Two microswitches are stacked on an earthed steel plate inside a switch cabinet. One carries 12 V, the other 240 V. Their terminals and push-on connectors must not touch the steel beneath.

Datum: middle of the switch body, x along it, y across it, in mm.
- Body: 27.8 × 15.9. Two M3 screws pass through at −11.1, 5.15 and 11.1, −5.15 and clamp the stack.
- Terminals: one at x −9 reaches down to y −16. Two more, at y 4.5 and −1.5, reach right to x 22.
- The plate's own screws have washers that come up to y −11 between x 7.5 and 29.5 when the plate is adjusted.
- The stack must not settle, since the switches are set against a cam.

6,000 a year.

A flat sheet between switch and plate is enough. Vulcanised fibre, 1.5 mm thick, insulates and stays firm under clamped screws, so the setting against the cam holds. A steel-rule die cuts outline and holes in one stroke.

The sheet reaches past every terminal, because a connector sticks out further than its tab: 4 mm beyond the lower one, to y −20, and 8 mm beyond the right-hand pair, to x 30.

It cannot be a plain rectangle. The plate's washers come up to y −11 on the right, so from x 0 onward the lower edge steps back to y −10 and clears them by 1 mm. A washer that caught the sheet would clamp the plate askew.

Two 3.4 mm holes pass the M3 screws and locate the sheet. The corners have 2 mm radii.

CAD program (build123d, mm):

```python
"""Switch insulator."""

from build123d import *

CLEAR = {3: 3.4, 4: 4.5, 5: 5.5, 6: 6.6}  # clearance holes by thread
MICRO_HX = 22.2  # holes' distance along the body
MICRO_HY = 10.3  # holes' distance across the body
MICRO_SHEET = 1.5
MOUNT_CORNER = 2
INSULATOR_SHEET = [(-17, 11), (-17, -20), (0, -20), (0, -10), (30, -10), (30, 11)]  # fibre under each pair, reaching past the terminals
CUT = Mode.SUBTRACT


def outline(points, radius=0):
    """A polygon that faces +z, with rounded corners."""
    turn = sum(a[0] * b[1] - a[1] * b[0] for a, b in zip(points, [*points[1:], points[0]]))
    with BuildSketch() as sketch:
        Polygon(*(points if turn > 0 else points[::-1]), align=None)
        if radius:
            fillet(sketch.vertices(), radius)
    return sketch.sketch


MICRO_HOLE_AT = [(s * MICRO_HX / 2, -s * MICRO_HY / 2) for s in (-1, 1)]

with BuildPart() as sheet:
    with BuildSketch():
        add(outline(INSULATOR_SHEET, MOUNT_CORNER))
        with Locations(*MICRO_HOLE_AT):
            Circle(CLEAR[3] / 2, mode=CUT)
    extrude(amount=MICRO_SHEET)

result = sheet.part
```
